Between the moving thumb and the rigid palm of a prosthetic hand there is an opening through which fingers could reach the mechanism. It needs a guard that moves with the thumb.

- The thumb swings ±45° about an upright axis, which stands 14.5 mm from the forearm's axis toward the thumb's side and 13 mm toward the palm's face. From a lean of 46° off the upright, it bends 35° outward and 25° inward about a pin 22.5 mm from the swing axis and 21 mm above the forearm's top.
- The thumb's drives have little force to spare.
- The palm's wall is 2 mm thick. Its opening runs from about 10 to 44 mm above the forearm, and on the palm side up to 60 mm. Behind its lower edge lies the wrist plate, 47.8 mm across, with its top 10.5 mm above the forearm.
- One M1.6 screw is available on the palm's back half, in a recess for a 1 mm tab.
- The thumb is 17 mm wide, with cheeks 2 mm thick. Each cheek has two 3 mm holes, 48 mm along the thumb from the pin and 11.2 mm apart.
- It must come off for service without damage.
- Skin contact, sweat, rain.
- 100 pieces a year.

The guard has to stretch at every movement and cost the drives little force. A jointed cover would leave gaps, so this is a soft silicone sleeve, moulded on a mandrel and peeled off it. The wall is 1.2 mm.

Both ends must stay put while the web between them pulls. At the root a bead stands out 0.8 mm behind the palm's wall and snaps in. It starts 13 mm above the forearm: lower down the wrist plate lies close behind the wall, and the sleeve's edge only rests in the opening. Nothing holds it there when the thumb bends inward and draws the web beneath it taut, so the first sleeve must show whether it stays in. If it slips out, the opening and the sleeve's root have to start 4 mm higher, where the bead can run all round. Where the opening runs up the palm side, an apron shuts it, curved like the palm and flush with it. The tab on the apron takes the one screw.

At the cuff, two pads inside carry four studs. Their 3 mm stems fill the holes in the cheeks, and their 4.2 mm heads button through and hold behind. Bead and studs both pull out by hand, so only one screw has to be undone for service. The sleeve is moulded with the thumb half bent and in mid swing, which shares the stretch between the two directions.

The part in CadQuery (millimetres):

```python
"""Thumb sleeve."""

import math
import cadquery as cq

LEAD_IN = 0.3  # the tip of a stud's head is so much smaller in radius than its stem


def polar(radius, angle):
    return radius * math.cos(math.radians(angle)), radius * math.sin(math.radians(angle))


SWING_AT = (-14.5, 13)
SWING_DRAWN = -135
THUMB_BASE = (-22.5, 21)
THUMB_LEAN = 46
THUMB_WIDE = 17
THUMB_SLOT = 13
SLEEVE_WALL = 1.2  # silicone of 20 Shore A: the web stretches by two fifths as the thumb opens, and pulls with about 5 N
CUFF_STUDS, CUFF_STUD, CUFF_STUD_HEAD, CUFF_PAD = [(-9, 48), (2.2, 48)], 3, (4.2, 0.7), 7
SLEEVE_BEAD, SLEEVE_BEAD_FOOT = 0.8, 13  # it snaps behind the edge of the shells' opening, above that z
SLEEVE_ROWS = [(10, 10.5, 10, 44, 21), (-8, 9.5, -8, 43.5, 20.5), (-30, 7, -22, 43.5, 16.5), (-45.5, 12, -28.5, 44.5, 14), (-56.3, 24.2, -36.5, 51.5, 13.2), (-68.1, 38.5, -43.5, 61, 13), (-80.4, 50.2, -50.5, 70.3, 13)]
APRON = [(1.5, 16, 2), (1.5, 60, 4), (9, 60, 5), (17, 43), (17, 16)]
APRON_SCREW, APRON_SCREW_TILT, APRON_TAB, APRON_TAB_THICK, APRON_TAB_SUNK = (-2, 39), 14, 5.6, 1, 0.3
PALM_WALL = 2
PALM_ROWS = [(4, 26.1, -26.1, 26.1, 2, 2), (8.5, 26.2, -26.2, 26.2, 2, 2), (13, 29.7, -26.4, 26.6, 2.1, 2.1), (20, 32.8, -26, 26.6, 2.3, 2.2), (32, 37.2, -25, 25, 2.8, 2.6), (44, 40.3, -24, 20.5, 3.2, 3.2), (58, 41.8, -23.2, 17.8, 3.7, 3.6), (73, 42.5, -22.3, 18.6, 4, 3.1), (79, 42.5, -20.4, 17, 4.4, 3), (89, 42.1, -17.6, 13.4, 4.8, 3.6)]
HUB_D = 47.8


def placed(work, place):
    return cq.Workplane(obj=work.val().moved(place))


def outline(*corners):
    """A face through corners (u, v); (u, v, r) is rounded."""
    if sum(a[0] * b[1] - a[1] * b[0] for a, b in zip(corners, corners[1:] + corners[:1])) < 0:
        corners = corners[::-1]
    face = cq.Face.makeFromWires(cq.Wire.makePolygon([cq.Vector(c[0], c[1], 0) for c in corners], close=True))
    for u, v, radius in (c for c in corners if len(c) == 3):
        corner = cq.Vector(u, v, 0)
        nearest = min(face.Vertices(), key=lambda vertex: (vertex.Center() - corner).Length)
        face = face.fillet2D(radius, [nearest])
    return face


def eased(rows, count):
    """Rows at even steps, on curves through the given ones that never overshoot them."""
    steps = [math.hypot(b[0] - a[0], max(abs(v - u) for u, v in zip(a[1:4], b[1:4]))) for a, b in zip(rows, rows[1:])]
    rates = [[(v - u) / h for u, v in zip(a, b)] for a, b, h in zip(rows, rows[1:], steps)]
    slopes = [rates[0], *([2 * p * q / (p + q) if p * q > 0 else 0 for p, q in zip(a, b)] for a, b in zip(rates, rates[1:])), rates[-1]]
    out = []
    for i in range(count):
        s, k = i * sum(steps) / (count - 1), 0
        while k < len(steps) - 1 and s > steps[k]:
            s, k = s - steps[k], k + 1
        t, h = s / steps[k], steps[k]
        out.append([(1 + 2 * t) * (1 - t) ** 2 * a + t * (1 - t) ** 2 * h * p + t * t * (3 - 2 * t) * b + t * t * (t - 1) * h * q for a, b, p, q in zip(rows[k], rows[k + 1], slopes[k], slopes[k + 1])])
    return out


def section(z, half, back, front, full_back, full_front, start=0):
    """A closed outline between an ellipse (fullness 2) and a rounded rectangle."""
    points = []
    for k in range(24):
        c, s = polar(1, start + 15 * k)
        full = full_front if s > 0 else full_back
        reach = (abs(c) ** full + abs(s) ** full) ** (-1 / full)
        points.append(cq.Vector(half * reach * c, (back + front + (front - back) * reach * s) / 2, z))
    return cq.Wire.assembleEdges([cq.Edge.makeSpline(points, periodic=True, parameters=list(range(25)))])


def body(rows, count=24):
    return cq.Workplane(obj=cq.Solid.makeLoft([section(*row) for row in eased(rows, count)]))


def between(table, at):
    """The row of a table at that value of its first column."""
    a, b = next(pair for pair in zip(table, table[1:]) if pair[1][0] >= at)
    return [u + (v - u) * (at - a[0]) / (b[0] - a[0]) for u, v in zip(a, b)]


def flank(rows, y, z):
    """A point (y, z) on the +x side of a sculpted body."""
    _, half, back, front, *fullness = between(eased(rows, 200), z)
    share = (2 * y - back - front) / (front - back)
    full = fullness[share > 0]
    return round(half * (1 - abs(share) ** full) ** (1 / full), 1), y, z


SWING = cq.Location(cq.Vector(*SWING_AT, 0), cq.Vector(0, 0, 1), SWING_DRAWN)


def sleeve_body(wall=0.0):
    """The sleeve's outside, or with a wall the room in it, which runs past both ends."""
    wires, rows = [], eased(SLEEVE_ROWS, 16)
    for k, (y0, z0, y1, z1, half) in enumerate(rows):
        low, high = cq.Vector(0, y0, z0), cq.Vector(0, y1, z1)
        plane = cq.Plane((low + high) * 0.5, xDir=cq.Vector(1, 0, 0), normal=cq.Vector(1, 0, 0).cross(high - low))
        deep, past = (high - low).Length / 2 - wall, wall * ((k == len(rows) - 1) - (k == 0))
        wires.append(section(past, half - wall, -deep, deep, 2.8, 3, 180).moved(plane.location))
    return cq.Workplane(obj=cq.Solid.makeLoft(wires))


APRON_SCREW_PLACE = cq.Location(
    cq.Vector(-flank(PALM_ROWS, *APRON_SCREW)[0], *APRON_SCREW), cq.Vector(0, 1, 0), -90 - APRON_SCREW_TILT
) * cq.Location(cq.Vector(0, 0, -APRON_TAB_SUNK))


def apron(margin=0.0):
    """All that lies beside the palm within the apron's outline, or so far round it."""
    edge = outline(*APRON).outerWire()
    if margin:
        edge = edge.offset2D(margin)[0]
    face = cq.Face.makeFromWires(edge).moved(cq.Plane.named("YZ", (-50, 0, 0)).location)
    return cq.Workplane(obj=cq.Solid.extrudeLinear(face, cq.Vector(28, 0, 0)))


def apron_tab():
    """The tab that is screwed to the back shell."""
    r, reach = APRON_TAB / 2, APRON[0][0] - APRON_SCREW[0] + SLEEVE_WALL / 2
    tab = (
        cq.Workplane("XY", origin=(0, 0, -APRON_TAB_THICK))
        .moveTo(r, 0)
        .lineTo(r, reach)
        .lineTo(-r, reach)
        .lineTo(-r, 0)
        .threePointArc((0, -r), (r, 0))
        .close()
        .extrude(APRON_TAB_THICK)
    )
    return placed(tab, APRON_SCREW_PLACE)


def apron_hole():
    hole = cq.Workplane("XY", origin=(0, 0, -APRON_TAB_THICK - 0.1)).circle(1).extrude(APRON_TAB_THICK + 0.2)
    return placed(hole, SWING.inverse * APRON_SCREW_PLACE)


def sleeve_skin():
    """The sleeve's outside, with the apron and the bead that stands behind the shells."""
    on_thumb = SWING.inverse
    above_foot = cq.Workplane("XY", origin=(0, 0, SLEEVE_BEAD_FOOT)).box(200, 200, 100, centered=(True, True, False))
    behind = placed(palm_room(), on_thumb).intersect(above_foot)
    bead = sleeve_body(-SLEEVE_BEAD).union(placed(apron(SLEEVE_BEAD), on_thumb)).intersect(behind)
    return (
        sleeve_body()
        .union(placed(apron().intersect(palm_skin()), on_thumb))
        .union(bead)
        .union(placed(apron_tab(), on_thumb))
    )


def sleeve_root_rooms():
    """What ends the sleeve inside the palm: the rooms behind its bead and its apron, and that over the wrist plate."""
    rooms = (
        palm_room(PALM_WALL + SLEEVE_WALL),
        apron(-SLEEVE_WALL).intersect(palm_room(SLEEVE_WALL)),
        cq.Workplane("XY").circle(HUB_D / 2 + 1.5).extrude(SLEEVE_BEAD_FOOT - 0.5),
    )
    return [placed(room, SWING.inverse) for room in rooms]


def cuff_buttons():
    """Both pads inside the cuff, with their studs; they reach to the middle of the sleeve's wall."""
    head, high = CUFF_STUD_HEAD
    (y0, z0), (y1, _) = CUFF_STUDS
    pad = (
        cq.Workplane("YZ", origin=(THUMB_WIDE / 2, 0, 0))
        .center((y0 + y1) / 2, z0)
        .slot2D(y1 - y0 + CUFF_PAD, CUFF_PAD)
        .extrude(THUMB_WIDE / 2)
    )
    studs = (
        cq.Workplane("YZ", origin=(THUMB_SLOT / 2, 0, 0))
        .pushPoints(CUFF_STUDS)
        .circle(CUFF_STUD / 2)
        .extrude((THUMB_WIDE - THUMB_SLOT) / 2)
    )
    pad = pad.union(studs)
    for y, z in CUFF_STUDS:
        tip = cq.Vector(THUMB_SLOT / 2 - high, y, z)
        pad = pad.union(cq.Workplane(obj=cq.Solid.makeCone(CUFF_STUD / 2 - LEAD_IN, head / 2, high, tip, cq.Vector(1, 0, 0))))
    place = cq.Location(cq.Vector(0, *THUMB_BASE), cq.Vector(1, 0, 0), THUMB_LEAN)
    return [placed(side, place).intersect(sleeve_body(SLEEVE_WALL / 2)) for side in (pad, pad.mirror("YZ"))]


def make_thumb_sleeve():
    sleeve = sleeve_skin()
    for room in (sleeve_body(SLEEVE_WALL), *sleeve_root_rooms(), apron_hole()):
        sleeve = sleeve.cut(room)
    for button in cuff_buttons():
        sleeve = sleeve.union(button)
    return sleeve


def palm_skin():
    return body(PALM_ROWS)


def palm_room(wall=PALM_WALL):
    rows = [(z + (k == len(PALM_ROWS) - 1) - (k == 0), half - wall, back + wall, front - wall, *full) for k, (z, half, back, front, *full) in enumerate(PALM_ROWS)]
    return body(rows)


result = make_thumb_sleeve()
```
